This piece closes the belly of a 0.72 kg camera drone under its main board; 300,000 are needed a year. In body axes (x forward, z up, belly at z = 0) it meets the frame along a seam at z = 20 up to x = 29, then rising to z = 35 at x = 39 and falling 9°; four frame posts end at z = 10.2, at x = -49.5 and 34, y = ±18.5. A sensor looks down through a 13 x 6 mm window at x = -4 and 7 mm lenses at x = -23 and 15, and the tail must admit a USB-C plug with a 12.35 x 6.5 mm grip and a microSD card, between z = 3.5 and 11.5; a soft door, opened with a nail and held by a 1 x 1.6 mm tether, closes this port. The battery's end closes the tail above z = 12, and rear hinges about 22 mm wide reach down to z = 10 at (-46, ±31). Fan air leaves through 30 x 10.4 mm filters in both flanks at x = -18.6; the front stays open for a camera ahead of x = 60, and the drone may be set down on gravel. Unfolded it stands on its legs; folded, its front rests on the shafts of the rear motors, about 17 mm below the belly near x = 80, and this piece must guard the belly behind them.

The shell carries little, but it has many openings and is seen, so it is injection moulded in PC-ABS with a 1.2 mm wall. The cavity leaves downward; slides form the port in the tail and the air outlets.

Screw heads sit in wells and bear on 1.2 mm floors at z = 9, right under the frame's posts, so tightening them does not bend the belly. Each flank has three slanted vents, 5.6 mm wide and 8.1 mm high, about 130 mm² together. They slant, and leave bars of about 2.2 mm between them.

The sensor's lenses lie almost flush with the belly, and gravel would scratch them. Two skids, about 4 mm wide, therefore reach 4.2 mm below it. A slot from inside cores their middle, which would otherwise sink as it cools. The port's mouth is 14.4 mm wide, 1 mm clear of the plug's grip on each side.

The model, in build123d:

```python
"""Bottom shell."""

import math
from functools import cache
from build123d import *

WALL, DRAFT, SEAM = 1.2, 0.6, 0.1
SHUT_OFF, ROOT_R = 3.2, WALL / 2  # the lean of edges where the halves of a mould meet, and the round in inside corners
CLEAR = 1.9
HEAD_ROOM = 3.5
HULL = {
    -66: [(16, 3), (25, 12), (30, 21), (31, 30), (29, 35), (26, 38), (26, 53), (29, 56), (28, 59), (24, 60.5), (18, 57.5), (0, 57.5)],
    -58: [(17, 1), (29, 12), (35, 20), (35.5, 30), (33.5, 35), (27, 38.5), (27, 53), (32.5, 57.5), (31.5, 67), (26, 70.5), (19, 65.3), (0, 65.5)],
    -48: [(17, 0), (27.5, 14), (33, 27), (38, 30), (36.5, 35), (28, 39), (28.3, 53), (34.5, 57.5), (34, 67), (26.5, 72.5), (19, 70), (0, 70.5)],
    -37: [(17.5, 0), (30, 20), (30.3, 29), (37, 30.5), (35, 35), (29, 39), (29.5, 53), (33, 57.5), (32.5, 66), (26, 73), (19, 71), (0, 71.7)],
    -26: [(18, 0), (30, 20), (30.3, 31), (33, 33), (32.5, 36), (30, 40), (30.3, 53), (31.7, 58.5), (31, 68), (25, 73.5), (18, 71.7), (0, 72.3)],
    -17: [(18, 0), (30, 20), (30.3, 32), (30.4, 34.5), (30.4, 37), (30.6, 42), (31.1, 53), (30.9, 61), (27.5, 66), (23.5, 70.5), (17, 72.3), (0, 73)],
    22: [(18, 0), (30.5, 20), (30.7, 26), (30.8, 32), (31, 40), (31.4, 48), (32, 54), (31.8, 59), (26.8, 66.3), (24, 71), (17, 74), (0, 75)],
    36: [(20, 0), (28.5, 11), (30, 22), (31.2, 32), (31.5, 42), (32.3, 49), (33.9, 54), (33.7, 59.5), (25.8, 66.3), (25.2, 74.8), (18, 74.5), (0, 75)],
    44: [(22, 0), (26.5, 3), (28, 22), (32.7, 32), (33, 44), (33.3, 50), (35, 55), (34.3, 66), (27.2, 68.3), (26.3, 75.8), (18, 74.3), (0, 74.7)],
    51: [(22, 1.3), (26.3, 4.3), (27.5, 20), (34.7, 30), (35.1, 45), (34, 51), (36, 55), (35.2, 68), (32.5, 73.5), (27, 76.3), (18, 73.7), (0, 74)],
    64: [(22, 4), (26.3, 7), (27.5, 19), (37.3, 28), (38, 47), (34, 51), (36.5, 55), (35.7, 67), (33, 73), (27, 76), (18, 72.7), (0, 73)],
    76: [(22, 7), (26, 10), (27, 19), (32, 28), (33.5, 45), (33, 50), (36.5, 55), (35.7, 66), (33, 72.5), (27, 75.5), (18, 71.7), (0, 72)],
    86: [(20, 8), (23, 11), (24, 20), (26, 32), (29, 45), (32, 50), (36, 55.5), (35.3, 66), (32.5, 71.5), (27, 74.7), (18, 70.7), (0, 71)],
    98: [(20, 8), (22, 11), (23, 20), (24, 34), (26, 47), (30, 52), (35.2, 56.5), (34.7, 66), (32, 70.5), (27, 73.5), (18, 69.3), (0, 69.6)],
    117: [(18, 8), (19, 11), (20, 20), (21, 36), (22, 50), (27, 55), (32, 59), (31.6, 66), (30, 68.5), (26, 71), (18, 66), (0, 66.3)],
}
HULL_ROUNDS, FLANK_TOP = (5, 2, 4, 2.5, 4, 4, 5, 2, 2, 5, 7), 8
PROFILE = [(-47, -4), (41, -4), (44, -1), (69, 5, 8), (72.5, 20, 15), (73.2, 42.5), (78, 44), (96, 50), (112, 56, 2), (114, 63, 3), (108, 80), (-56, 80),
           (-63.5, 42, 30), (-63, 17, 15)]
EYE_Z, FRONT_EYE, REAR_EYE, EYE_TURN = 63.5, (109, 29.3), (-52, 30), 45
BEZEL_H = 2.5
LOW_SEAM_Z = 20
LOW_SEAM_RISE = (29, 39)
VENT_X, VENT_PITCH, VENT_W, VENT_LEAN, VENT_Z = -32.5, 8.3, 5.6, 5.6, (9.1, 17.2)
SKID = [(-49.2, 2.6), (-44, -4.2), (-31, -4.2), (-24.5, -0.8), (-13, -0.8), (-6.5, 2.6)]
SKID_Y = 16
SKID_W = 4.8
BELLY_CORNERS = [(-55.4, 24.5, 9.7), (-36, 23.2, 11.4), (70.1, 29.8, 23.7)]
PORT_Y, PORT_Z = 7.2, (3.4, 11.6)  # takes the 12.35 x 6.5 grip of a USB-C plug, and under it an 11 x 1 microSD card
DOOR_Y = 11.2
NAIL_RECESS = (3.2, 5, 0.7)
TETHER_AT = (-9.6, 9)
TETHER = (1, 1.6)
TUNNEL_Y = 22.3
BAY_X = 57.5
BAY_Y = 24.1
BELLY_SCREWS, BELLY_SCREW_Z = [(-49.5, 18.5), (34, 18.5)], 9
SENSOR_X = -4
SENSOR_STEP = 19
SENSOR_LENS = 7
SENSOR_WINDOW = (13, 6)
PACK_X = (-57, 49.7)
CAP_Z = (12, 58)
WING_Z = (39.3, 52)
CAP_PLAY = 0.5
FRONT_PIVOT = (59.5, 30.5, 33.4)
FRONT_TILT = 9
REAR_PIVOT = (-46.3, 30.7, 20.3)
REAR_SWEEP = -24.6
HUB_D = 19.2
HINGE_WALL = Pos(*REAR_PIVOT) * Rot(0, 0, REAR_SWEEP)
EYES = [Plane((*at, EYE_Z), x_dir=(0, 0, 1), z_dir=(way * math.sin(math.radians(EYE_TURN)), math.cos(math.radians(EYE_TURN)), 0)).location
        for at, way in ((FRONT_EYE, 1), (REAR_EYE, -1))]
TAPER, LEAN = (math.tan(math.radians(angle)) for angle in (DRAFT, SHUT_OFF))


def outline(points, r=0):
    """A polygon in XY; a corner takes its own radius (x, y, r) or r."""
    turn = sum(a[0] * b[1] - b[0] * a[1] for a, b in zip(points, [*points[1:], points[0]]))
    face = Face(Wire.make_polygon([p[:2] for p in (points if turn > 0 else points[::-1])]))
    for p in points:
        if radius := p[2] if len(p) > 2 else r:
            face = face.fillet_2d(radius, [face.vertices().sort_by_distance((p[0], p[1], 0))[0]])
    return face


def inset(points, by):
    """The polygon drawn in on all sides."""
    turn = math.copysign(1, sum(a[0] * b[1] - b[0] * a[1] for a, b in zip(points, [*points[1:], points[0]])))
    moved = []
    for a, c, b in zip([points[-1], *points], points, [*points[1:], points[0]]):
        m, n = (Vector(p[1] - q[1], q[0] - p[0]).normalized() * turn for p, q in ((a, c), (c, b)))
        step = (m + n) * (by / (1 + m.dot(n)))
        moved.append((c[0] + step.X, c[1] + step.Y, *(max(r - by, 0.3) for r in c[2:])))
    return moved


def oblong(length, width, x=0, y=0):
    return [(x + i * length / 2, y + j * width / 2) for i, j in ((-1, -1), (1, -1), (1, 1), (-1, 1))]


def symmetric(half):
    """A polygon from its half on the + side of the first coordinate."""
    return [*half, *((-p[0], *p[1:]) for p in half[::-1])]


def upright(points, z0, z1, draft=0, r=0):
    """An outline drawn from z0 to z1, narrowing on its way by the draft."""
    face = points if isinstance(points, Face) else outline(points, r)
    face = face if face.normal_at().Z > 0 else -face
    way = (0, 0, abs(z1 - z0))
    solid = Solid.extrude_taper(face, way, draft) if draft else Solid.extrude(face, way)
    return Pos(0, 0, z0) * (solid if z1 > z0 else solid.mirror(Plane.XY))


def across(points, y0, y1, draft=0, r=0):
    """A side view (x, z) drawn from y0 to y1."""
    return Plane.XZ * upright(points, -y0, -y1, draft, r)


def along(points, x0, x1, draft=0, r=0):
    """A section (y, z) drawn from x0 to x1."""
    return Plane.YZ * upright(points, x0, x1, draft, r)


def brick(x0, x1, y0, y1, z0, z1, draft=0, r=0):
    return upright([(x0, y0), (x1, y0), (x1, y1), (x0, y1)], z0, z1, draft, r)


def turned(profile, r=0):
    """A half section (radius, z) revolved about Z."""
    return Solid.revolve(Plane.XZ * outline(profile, r), 360, Axis.Z)


def post(x, y, d, z0, z1, draft=0):
    """A round boss or hole of diameter d at z0, narrowing toward z1 by the draft."""
    return Pos(x, y, 0) * turned([(0, z0), (d / 2, z0), (d / 2 - abs(z1 - z0) * math.tan(math.radians(draft)), z1), (0, z1)])


def edges_at(part, points):
    return [part.edges().sort_by_distance(at)[0] for at in points]


def whole(half):
    return half.fuse(half.mirror(Plane.XZ), glue=True)


def between(table, count):
    """The table's rows at even steps of x, on curves that pass through them and never overshoot."""
    xs, rows = list(table), [[v for p in row for v in p] for row in table.values()]
    rates = [[(v - u) / (x1 - x0) for u, v in zip(a, b)] for a, b, x0, x1 in zip(rows, rows[1:], xs, xs[1:])]
    slopes = [rates[0], *([2 * p * q / (p + q) if p * q > 0 else 0 for p, q in zip(a, b)] for a, b in zip(rates, rates[1:])), rates[-1]]
    for i in range(count):
        x = xs[0] + (xs[-1] - xs[0]) * i / (count - 1)
        k = min(sum(x >= s for s in xs) - 1, len(xs) - 2)
        h = xs[k + 1] - xs[k]
        t = (x - xs[k]) / h
        row = [(1 + 2 * t) * (1 - t) ** 2 * a + t * (1 - t) ** 2 * h * p + t * t * (3 - 2 * t) * b + t * t * (t - 1) * h * q
               for a, b, p, q in zip(rows[k], rows[k + 1], slopes[k], slopes[k + 1])]
        yield x, list(zip(row[::2], row[1::2]))


def curve(poles):
    """The quadratic spline that these poles pull on; it starts and ends on the outer two."""
    spans = len(poles) - 2
    return Edge.make_bspline(poles, [0, 0, *range(spans + 1), spans, spans], 2)


def eased(points, rounds):
    """Poles for a polyline whose corners are blended over about these lengths."""
    poles = [points[0]]
    for a, c, b, r in zip(points, points[1:], points[2:], rounds):
        before, after = (c + (p - c) * (0.42 * math.tanh(r / 0.42 / (p - c).length)) for p in (a, b))
        poles += [before, c, after]
    return [*poles, points[-1]]


@cache
def hull(wall=0.0, drawn=False):
    """The left half of the hull, or of its room inside a wall. drawn: the room never widens downward, so that one core leaves it upward."""
    rows = [[Vector(x, 0, row[0][1]), *(Vector(x, y, z) for y, z in row)] for x, row in between(HULL, 62)]
    sections = []
    for before, row, after in zip([rows[0], *rows], rows, [*rows[1:], rows[-1]]):
        normals = [Vector(0, a.Z - b.Z, b.Y - a.Y).normalized() for a, b in zip(row, row[1:])]
        points = []
        for p, p0, p1, m, n in zip(row, before, after, [Vector(0, 0, 1), *normals[:-1], Vector(0, 0, -1)], [Vector(0, 0, 1), *normals[1:], Vector(0, 0, -1)]):
            slope = max(abs((p1 - p0).dot(side)) for side in (m, n)) / (p1.X - p0.X)
            points.append(p + (m + n) * (wall * math.hypot(1, slope) / (1 + m.dot(n))))
        if drawn:
            points[FLANK_TOP].Y = min(points[FLANK_TOP].Y, points[FLANK_TOP - 1].Y + 6) - 0.2
            points[FLANK_TOP + 1].Y = points[FLANK_TOP].Y + 0.15
            for k in range(FLANK_TOP - 1, 1, -1):
                points[k].Y = min(points[k].Y, points[k + 1].Y - 1.5 * TAPER * (points[k + 1].Z - points[k].Z))
        poles = eased(points, HULL_ROUNDS)
        poles.insert(-1, points[-1] + Vector(0, 6, 0))
        sections.append(Wire([curve(poles), Edge.make_line(poles[-1], poles[0])]))
    return Solid.make_loft(sections)


def corners(wall=0.0):
    """What is cut off the upper corners to seat the lens bezels."""
    front, rear = (eye * Pos(0, 0, -BEZEL_H - wall) for eye in EYES)
    return [front * brick(-20, 20, -20, 20, 0, 20), rear * Rot(0, -1, 0) * brick(WING_Z[0] + 4 - EYE_Z, 20, -20, 20, 0, 20)]


@cache
def skin(wall=0.0, drawn=False):
    with BuildPart() as half:
        add(hull(wall, drawn))
        add(Solid.make_loft([(Plane.XZ.offset(-y) * outline(inset(PROFILE, wall + by))).outer_wire() for y, by in ((-1, 0), (45, 0.8))], ruled=True), mode=Mode.INTERSECT)
        add(corners(wall), mode=Mode.SUBTRACT)
    return half.part


def low_seam():
    """The seam under the middle frame: along the belly's crease, then up to the underside of the front hinge's lug."""
    lug = lambda x: (x, FRONT_PIVOT[2] - 1.3 - (x - FRONT_PIVOT[0]) * math.tan(math.radians(FRONT_TILT)))
    return [(-80, LOW_SEAM_Z), (LOW_SEAM_RISE[0], LOW_SEAM_Z), lug(LOW_SEAM_RISE[1]), lug(120)]


def lowered(line, by):
    return [(x, z - by) for x, z in line]


def cap_recess():
    """Room for the battery's cap in the tail."""
    return along(symmetric([(TUNNEL_Y - 2.5, CAP_Z[0] - CAP_PLAY), (TUNNEL_Y + 0.3, LOW_SEAM_Z - 1), (TUNNEL_Y + 0.3, CAP_Z[1] + 0.3)]), -70, PACK_X[0] + 0.2, DRAFT)


def vents(by=0.0):
    """Three slanted air outlets in the flank, drawn in by so much."""
    low, high = VENT_Z
    return [across(inset([(x, low), (x + VENT_W, low), (x + VENT_W + VENT_LEAN, high), (x + VENT_LEAN, high)], by), 29.5, 21, 1, 1.4)
            for x in (VENT_X + k * VENT_PITCH for k in range(3))]


def tail_x(z):
    """Where the tail's sloping face lies at that height."""
    (x0, z0), (x1, z1) = PROFILE[0], PROFILE[-1][:2]
    return x0 + (x1 - x0) * (z - z0) / (z1 - z0)


def tail_slab(outer, inner):
    """What lies between two distances from the tail's sloping face."""
    low, top = PROFILE[0][1], PROFILE[-1][1]
    return across([(tail_x(z) - out, z) for z, out in ((low, outer), (low, inner), (top, inner), (top, outer))], -20, 20)


def port_outline(y, below, top):
    return symmetric([(y, PORT_Z[0] - below, 1 + below), (y, top)])


def tail_openings():
    """The port's mouth, the hole for the door's tether, the recess for a nail, and the air outlets beside them."""
    wide, high, deep = NAIL_RECESS
    outlets = [along([(side * y, z) for y, z in ((13.5, 6), (16.5, 6), (21.5, 10.4), (13.5, 10.4))], -65, -52.7, 1, 0.9) for side in (1, -1)]
    return [along(port_outline(PORT_Y, 0, CAP_Z[0] + 1), -65, -50.5), along(oblong(TETHER[0] + 0.3, TETHER[1] + 0.3, *TETHER_AT), -65, -53.5),
            along(oblong(wide, high, DOOR_Y - 0.2, sum(PORT_Z) / 2), -65, -45, r=1) & tail_slab(12, -deep), *outlets]


def behind_mouth():
    """What lies behind the leaning line on the mouth's edge where the mould parts."""
    return across([(BAY_X, 0), (68, 0), (68 + 80 * LEAN, 40), (BAY_X, 40)], -2, 30)


def bay_mouth():
    y, low, turn = BAY_Y + 0.55, -10, 12
    relief = brick(65, 80, 10, y - (turn - low) * TAPER, turn, 40, -DRAFT) & behind_mouth()  # behind that line the edge is drafted the other way
    return brick(BAY_X + 1.8, 130, -1, y, low, 40, DRAFT).fuse(relief)


def hub_notch():
    """Room for the wall of a rear hinge; it opens upward."""
    r = HUB_D / 2 + 1.5
    side = across([(-r, -r - 0.4, r - 0.2), (r, -r - 0.4, r - 0.2), (r + 0.3, 9), (-r - 0.3, 9)], -10, 13)
    return HINGE_WALL * (side & along([(-10, 10), (-10, -4), (-4.75, -4), (-4.75 + 9 * LEAN, -13), (11.5, -13), (11.5 + 23 * LEAN, 10)], -15, 15))


def lead_notch():
    """Where a rear arm's leads pass the wall behind its hinge."""
    return HINGE_WALL * across([(4.4, 0), (4.7, -7.4), (9.9, -7.4), (10.2, 0)], -3, -8)


def belly_holes():
    return [Pos(x, y, 0) * turned([(0, -2), (HEAD_ROOM / 2 + 0.25, -2), (HEAD_ROOM / 2 + 0.05, BELLY_SCREW_Z), (CLEAR / 2, BELLY_SCREW_Z), (CLEAR / 2, 12),
                                   (0, 12)]) for x, y in BELLY_SCREWS]


def skid_core():
    return brick(-43, -31, SKID_Y - 0.7, SKID_Y + 0.7, 2, -2.6, 2)


stock = 0.0

wells = [post(x, y, HEAD_ROOM + 2.6, -1, BELLY_SCREW_Z + WALL, 1) for x, y in BELLY_SCREWS]
with BuildPart() as room:
    add(skin(WALL))
    add([*wells, HINGE_WALL * brick(-12.6, 12.6, -5.95, 14, -22, -4, DRAFT), brick(70, 80, 20, 45, 10, 40, DRAFT)], mode=Mode.SUBTRACT)
with BuildPart() as half:
    add(skin())
    add(across([*lowered(low_seam(), SEAM), (120, -10), (-80, -10)], -1, 50), mode=Mode.INTERSECT)
    add(across(SKID, 0, 30, r=0) & brick(-60, 0, SKID_Y - SKID_W / 2, SKID_Y + SKID_W / 2, 2.6, -5, 5.5))
    add(room.part, mode=Mode.SUBTRACT)
    add([bay_mouth(), cap_recess(), hub_notch(), lead_notch()], mode=Mode.SUBTRACT)
    add([skid_core(), *vents(stock)], mode=Mode.SUBTRACT)
    add(belly_holes(), mode=Mode.SUBTRACT)
    add([upright(oblong(SENSOR_WINDOW[0] + 0.6, SENSOR_WINDOW[1] + 0.6, SENSOR_X), -1, 2, r=2.7),
         *(post(SENSOR_X + k * SENSOR_STEP, 0, SENSOR_LENS + 0.6, -1, 2) for k in (1, -1))], mode=Mode.SUBTRACT)
    fillet(edges_at(half, BELLY_CORNERS), ROOT_R)
with BuildPart() as shell:
    add(whole(half.part))
    add(tail_openings(), mode=Mode.SUBTRACT)

result = shell.part
```
